One shape, please, for two jobs in a laser gantry. Four of them carry the fixed modules 45 mm above the frame. Two stand on the moving carriages and hold the cross module, which lies on its side.

Datum: the upright face (x = 0) and the underside (z = 0).
- Fixed module above: 44 mm wide, from x = 0 to 44, with M5 slot nuts along x = 6 and 38.
- Cross module against the upright face: slot nuts along z = 6 and 38.
- Carriage below: M5 threads at x = 5.5 and 62.5, 75 apart. Two 4 mm dowels at x = 18.5, 70 apart, stand up 3 mm and must bring the gantry back square. The carriage's table is 90 wide and reaches x = 71.

All screws must be reachable with a straight key once the modules are in place. An end-stop hit puts about 400 N square to the upright face, up to 86 mm up. We build 600 a year.

Both jobs need square faces and stiffness more than strength: 400 N at 86 mm is 34 N m, or about 600 N at foot screws 57 mm apart. I mill it from solid 6061-T6, which gives the top, foot and upright face true to each other without welding.

The foot is 67 × 84 × 5.5 mm. Two 4 mm cheeks join it to a 5 mm upright wall and a 5 mm top flange. A sloping web between the cheeks stops them from folding sideways.

Key access shapes the rest. The middle is hollow from top to bottom, and the web spans only z = 14 to 33. A key therefore passes under it to the screws at z = 6 and over it to those at z = 38. The top flange overhangs the cheeks, with holes 62 mm apart; its screws sit underneath, and the key comes up through matching holes in the foot.

On the four fixed ones, a closed frame would block those holes, and the module covers the foot screws at x = 5.5, with only 39.5 mm between it and the foot. I therefore ask the frame's designer to cut the foot's four 5.5 mm holes and two 5.6 mm slots through the frame, in line under each pedestal. The key then comes up through the frame to the top flange's screws first, and the foot screws follow from below, into M5 nuts on the foot, with washers over the slots at both ends.

Two 4.02 mm holes, 3.6 deep, take the dowels. The inside corners have cutter radii.

The model, in FreeCAD:

```python
"""Pedestal."""

import FreeCAD as App
import Part
from FreeCAD import Vector

MODULE_W = 44
FOOT_SLOT_Y = 16
TABLE_X, TABLE_Y = (13, 44), 37.5  # the carriage's M5 threads, from its middle
DOWEL_D = 4
DOWEL_OUT = 3
DOWEL_Y = 35
FOOT_L, FOOT_W, FOOT_T, FOOT_BLEND, PEDESTAL_H, PEDESTAL_W, PEDESTAL_TOP_W = 67, 84, 5.5, 3, 45, 53, 70
PEDESTAL_WALL, PEDESTAL_ROOM, PEDESTAL_WEB = 5, 45, (41, 14, 33)  # web: inner face, from z, to z
FOOT_HOLE_X, TOP_HOLE_Y, SLOPE = (5.5, 5.5 + sum(TABLE_X)), 31, ((64, 5.5), (44, 37))
PEDESTAL_WINDOW = (21, 26, 24, 14)  # x, z, wide, high
SLOT_LINES = (MODULE_W / 2 - FOOT_SLOT_Y, MODULE_W / 2 + FOOT_SLOT_Y)
CLEAR = {2.5: 2.9, 3: 3.4, 4: 4.5, 5: 5.5}
SLIP = 0.02
SIDES = (-1, 1)
PX = Vector(1, 0, 0)
PY = Vector(0, 1, 0)
UP = Vector(0, 0, 1)


def rounded_box(length, width, height, corner, r, along=UP):
    """A box whose four edges parallel to along are rounded."""
    box = Part.makeBox(length, width, height, corner)
    edges = [e for e in box.Edges if abs(e.tangentAt(e.FirstParameter).dot(along)) > 0.99]
    return box.makeFillet(r, edges)


def slot(a, b, d, height):
    """An upright slot from centre a to centre b."""
    out = (b - a).normalize() * (d / 2)
    side = UP.cross(out)
    wire = Part.Wire([
        Part.LineSegment(a - side, b - side).toShape(),
        Part.Arc(b - side, b + out, b + side).toShape(),
        Part.LineSegment(b + side, a + side).toShape(),
        Part.Arc(a + side, a - out, a - side).toShape(),
    ])
    return Part.Face(wire).extrude(UP * height)


def drill(shape, mouths, way, d, depth):
    return shape.cut([Part.makeCylinder(d / 2, depth, Vector(*at), way) for at in mouths])


foot = rounded_box(FOOT_L, FOOT_W, FOOT_T, Vector(0, -FOOT_W / 2, 0), 4)

# cheeks with their windows
half = PEDESTAL_W / 2 + FOOT_BLEND
outline = [(0, 0), (FOOT_L, 0), (FOOT_L, FOOT_T), *SLOPE, (MODULE_W, PEDESTAL_H), (0, PEDESTAL_H), (0, 0)]
profile = Part.makePolygon([Vector(x, -half, z) for x, z in outline])
cheeks = Part.Face(profile).extrude(PY * (2 * half))
roots = [
    e for e in cheeks.Edges
    if any((e.CenterOfMass - Vector(x, 0, z)).Length < 0.01 for x, z in SLOPE)
]
cheeks = cheeks.makeFillet(4.2, roots)  # round roots
x, z, wide, high = PEDESTAL_WINDOW
cheeks = cheeks.cut(rounded_box(wide, 2 * half + 2, high, Vector(x - wide / 2, -half - 1, z - high / 2), 3.5, PY))
pedestal = foot.fuse(cheeks).removeSplitter()

# the cheeks blend into the foot
pedestal = pedestal.cut([
    rounded_box(FOOT_L, FOOT_W, PEDESTAL_H, Vector(0, y, FOOT_T), FOOT_BLEND, PX)
    for y in (-PEDESTAL_W / 2 - FOOT_W, PEDESTAL_W / 2)
]).removeSplitter()

top = rounded_box(
    MODULE_W, PEDESTAL_TOP_W, PEDESTAL_WALL, Vector(0, -PEDESTAL_TOP_W / 2, PEDESTAL_H - PEDESTAL_WALL), 4
)
pedestal = pedestal.fuse(top).removeSplitter()

# hollow from top to bottom
pedestal = pedestal.cut(rounded_box(
    PEDESTAL_WEB[0] - PEDESTAL_WALL, PEDESTAL_ROOM, PEDESTAL_H, Vector(PEDESTAL_WALL, -PEDESTAL_ROOM / 2, 0), 7.5
)).removeSplitter()

for z in (PEDESTAL_WEB[1] - PEDESTAL_H, PEDESTAL_WEB[2]):  # open under and over the sloping web, for the driver
    pedestal = pedestal.cut(rounded_box(
        FOOT_L, PEDESTAL_ROOM, PEDESTAL_H, Vector(PEDESTAL_WALL, -PEDESTAL_ROOM / 2, z), 2.2
    )).removeSplitter()

pedestal = drill(pedestal, [(0, s * FOOT_SLOT_Y, z) for s in SIDES for z in SLOT_LINES], PX, CLEAR[5], PEDESTAL_WALL)
pedestal = drill(pedestal, [(x, s * TOP_HOLE_Y, 0) for s in SIDES for x in SLOT_LINES], UP, CLEAR[5], PEDESTAL_H)  # the driver passes through the foot
pedestal = drill(pedestal, [(FOOT_HOLE_X[1], s * TABLE_Y, 0) for s in SIDES], UP, CLEAR[5], FOOT_T)
pedestal = drill(pedestal, [(FOOT_HOLE_X[0] + TABLE_X[0], s * DOWEL_Y, 0) for s in SIDES], UP, DOWEL_D + SLIP, DOWEL_OUT + 0.6)
pedestal = pedestal.cut([
    slot(Vector(FOOT_HOLE_X[0], s * TABLE_Y, 0), Vector(SLOT_LINES[0], s * TOP_HOLE_Y, 0), CLEAR[5] + 0.1, FOOT_T)
    for s in SIDES
])

result = pedestal.removeSplitter()
Part.show(result)
```
